- Joins a landing leg to the underside of a drone's arm. 120 a year.
- Datum: arm axis at the bracket's centre, x outward along the arm, z up and square to it. The arm rises 3° outward.
- Arm socket: 50 mm in diameter, with an 8 mm hole in a 14 mm flat 23.9 mm below the axis, to be sealed. Rivet heads stand on its sides at x = -15.
- Upper clamp half: four M4 bolts at x = ±11, y = ±35, with a 1 mm gap between the halves.
- Leg: 20 mm tube. Its axis meets the arm's at x = -22 and leans 26° outward from square to the arm. The tube starts 36 mm down that axis, with a 4.2 mm cross hole 30 mm further on.
- Load: 273 N upward at the foot, 224 mm outboard of the datum, measured level.
- A hand ring of 66 mm turns round the arm from x = 28 outward.
- Rain, sun and salt air.

The foot's load pries the tube in its socket, and that sets the shape. The socket is 59 mm deep, so the cross hole comes halfway, where the prying is least. At its middle the moment is 273 N × 214 mm = 58 N m. Over that depth the peak pressure is 6 × 58,000 / (20 × 59²) ≈ 5 MPa, which is low for ASA.

The boss is 32 mm square with rounded corners, almost 6 mm thick round the tube. It tapers up into a clamp body 44 mm long, so the bending has no sharp step to cross.

It is printed solid, standing on its split face, so the layers ring the socket and resist its bursting.

A peg enters the arm's hole and fixes the position. An O-ring groove surrounds it, with a small slot to drain it. Hexagonal pockets hold the clamp's nuts, over slots for washers. The prints still need a drop test.

The model, in FreeCAD:

```python
"""Leg bracket."""

import math
import FreeCAD as App
import Part
from FreeCAD import Vector

DIHEDRAL = 3
ROOT_RIVETS = (142, 283)  # places along the arm, measured from the drone's centre like CLAMP_S; the second has its heads inside this clamp
SOCKET_D = 50
SOCKET_NECK = 43
SEAL_W = 2.65
CORD = 2
CLAMP_S, CLAMP_L, CLAMP_W, CLAMP_R, CLAMP_EAR, CLAMP_GAP, CLAMP_SEAT = 298, 44, 90, 33, 6, 0.5, 8.5
CLAMP_HOLES = [(x, y) for x in (-11, 11) for y in (-35, 35)]
PEG_HOLE = 8
PEG_SEAL = 9
PEG_FLAT = 23.9
NUT_TRAP = 7.4
PEG_ROOM = 0.8 * CORD
LEG_D = 20
LEG_SPLAY = 29
LEG_X = -22
LEG_TOP = 36
LEG_MOUTH = 95
LEG_BOSS = 32
LEG_BOLT = 66
LEG_NECK = 78  # where the bracket's taper ends
CLEAR = {2.5: 2.9, 3: 3.4, 4: 4.5, 5: 5.5}
WASHER_D, WASHER_T = 9, 0.8  # ISO 7089 M4

XY = App.Placement()
XZ = App.Placement(Vector(0, 0, 0), App.Rotation(Vector(1, 0, 0), 90))
YZ = App.Placement(Vector(0, 0, 0), App.Rotation(Vector(1, 1, 1), 120))


def block(xs, ys, zs):
    """A box between two values on each axis; one number is a width about zero."""
    spans = [sorted(s) if isinstance(s, tuple) else (-s / 2, s / 2) for s in (xs, ys, zs)]
    return Part.makeBox(*(high - low for low, high in spans), Vector(*(low for low, _ in spans)))


def boss(d, start, end, at=(0, 0), on=XY):
    """Cylinder at a point of a plane, between two heights over it."""
    cylinder = Part.makeCylinder(d / 2, abs(end - start), Vector(at[0], at[1], min(start, end)))
    return cylinder.transformed(on.toMatrix())


def rounded_rectangle(length, width, r):
    """A centred rectangle with round corners, as a wire in XY."""
    x, y = length / 2, width / 2
    k = r * (1 - math.sqrt(0.5))
    return Part.Wire([edge.toShape() for edge in (
        Part.LineSegment(Vector(-x + r, -y, 0), Vector(x - r, -y, 0)),
        Part.Arc(Vector(x - r, -y, 0), Vector(x - k, -y + k, 0), Vector(x, -y + r, 0)),
        Part.LineSegment(Vector(x, -y + r, 0), Vector(x, y - r, 0)),
        Part.Arc(Vector(x, y - r, 0), Vector(x - k, y - k, 0), Vector(x - r, y, 0)),
        Part.LineSegment(Vector(x - r, y, 0), Vector(-x + r, y, 0)),
        Part.Arc(Vector(-x + r, y, 0), Vector(-x + k, y - k, 0), Vector(-x, y - r, 0)),
        Part.LineSegment(Vector(-x, y - r, 0), Vector(-x, -y + r, 0)),
        Part.Arc(Vector(-x, -y + r, 0), Vector(-x + k, -y + k, 0), Vector(-x + r, -y, 0)),
    )])


def hexagon(flats, x, y, z):
    """A hexagon with two of its flats facing along x."""
    r = flats / 2 / math.cos(math.radians(30))
    angles = [math.radians(30 + 60 * i) for i in range(7)]
    points = [Vector(x + r * math.cos(a), y + r * math.sin(a), z) for a in angles[:6]]
    return Part.Face(Part.makePolygon(points + points[:1]))


LEG_AXIS = App.Placement(Vector(LEG_X, 0, 0), App.Rotation(Vector(0, 1, 0), 90 - LEG_SPLAY + DIHEDRAL))  # x runs down the leg
FLAT_PEAK = [(17, 42), (-17, 42)]


def clamp_body(peak):
    """Half of a root clamp below its split: two ears, and flanks that meet in a flat."""
    section = [(-CLAMP_W / 2, CLAMP_EAR), (-CLAMP_W / 2, CLAMP_GAP), (CLAMP_W / 2, CLAMP_GAP), (CLAMP_W / 2, CLAMP_EAR), *peak]
    points = [Vector(-CLAMP_L / 2, y, -z) for y, z in section]
    body = Part.Face(Part.makePolygon(points + points[:1])).extrude(Vector(CLAMP_L, 0, 0))
    ears = [e for e in body.Edges
            if abs(abs(e.CenterOfMass.y) - CLAMP_W / 2) < 0.01 and abs(e.CenterOfMass.z + CLAMP_EAR) < 0.01]
    body = body.makeFillet(4, ears)
    return body.common(Part.Face(rounded_rectangle(CLAMP_L, CLAMP_W, 6)).extrude(Vector(0, 0, -CLAMP_W)))


def peg_groove():
    """The room for the O-ring that seals a peg's hole, over the socket's spot face."""
    return boss(PEG_SEAL + 2 * SEAL_W, 0, -PEG_FLAT - PEG_ROOM).cut(boss(PEG_SEAL, 0, -CLAMP_R))


def clamp_seat(body):
    """The seat on the socket, its sealed peg, and four pockets that take a screw's head or trap a nut, over a slot for a washer."""
    body = body.cut(boss(SOCKET_D, -CLAMP_L, CLAMP_L, on=YZ))
    for side in (1, -1):
        body = body.cut(boss(8, -SOCKET_D / 2 - 2, SOCKET_D / 2 + 2, (side * (CLAMP_S - ROOT_RIVETS[1]), 0), XZ))  # room for the rivets' heads
    body = body.cut(peg_groove())
    body = body.fuse(boss(PEG_HOLE - 0.4, -SOCKET_NECK / 2, -SOCKET_D / 2 - 1)).removeSplitter()
    slot, levels = WASHER_D + 0.6, (-CLAMP_SEAT, -CLAMP_SEAT - WASHER_T - 0.4)
    for x, y in CLAMP_HOLES:
        body = body.cut(boss(CLEAR[4], 0, -CLAMP_R, (x, y)))
        body = body.cut(hexagon(NUT_TRAP, x, y, -CLAMP_SEAT).extrude(Vector(0, 0, -16)))
        body = body.cut(block((x - NUT_TRAP / 2, x + NUT_TRAP / 2), (y, 2 * y), (-CLAMP_SEAT, -CLAMP_SEAT - 16)))
        body = body.cut(boss(slot, *levels, (x, y)))
        body = body.cut(block((x - slot / 2, x + slot / 2), (y, 2 * y), levels))
    return body


def make_leg_bracket():
    down = LEG_AXIS * App.Placement(Vector(0, 0, 0), App.Rotation(Vector(0, 1, 0), 90))
    across = LEG_AXIS * App.Placement(Vector(LEG_BOLT, 0, 0), App.Rotation(Vector(1, 0, 0), 90))
    neck = LEG_AXIS * App.Placement(Vector(LEG_NECK, 0, 0), App.Rotation(Vector(0, 1, 0), -90))

    top = rounded_rectangle(CLAMP_L, 2 * FLAT_PEAK[0][0], 5).translated(Vector(0, 0, -FLAT_PEAK[0][1]))
    mouth = rounded_rectangle(LEG_BOSS, LEG_BOSS, 12).transformed(neck.toMatrix())
    taper = Part.makeLoft([top, mouth], True)
    socket = Part.Face(mouth).extrude(down.Rotation.multVec(Vector(0, 0, LEG_MOUTH - LEG_NECK)))
    bracket = clamp_body(FLAT_PEAK).fuse(taper).fuse(socket).removeSplitter()

    bracket = clamp_seat(bracket)
    bracket = bracket.cut(block((-CLAMP_L / 2, -PEG_SEAL / 2 - CORD), 2, (-PEG_FLAT - PEG_ROOM, -PEG_FLAT)))  # drains the seal's groove
    bore_r = (LEG_D + 0.2) / 2
    bracket = bracket.cut(boss(2 * bore_r, LEG_TOP, LEG_MOUTH, on=down))
    chamfer = Part.makeCone(bore_r, bore_r + 0.8, 0.8, Vector(0, 0, LEG_MOUTH - 0.8))
    bracket = bracket.cut(chamfer.transformed(down.toMatrix()))
    bracket = bracket.cut(boss(CLEAR[4], -LEG_BOSS, LEG_BOSS, on=across))  # halfway down the socket, where the leg doesn't pry
    for side in (1, -1):
        bracket = bracket.cut(boss(12, side * LEG_BOSS / 2, side * LEG_BOSS, on=across))
    return bracket.removeSplitter()


result = make_leg_bracket()
Part.show(result)
```
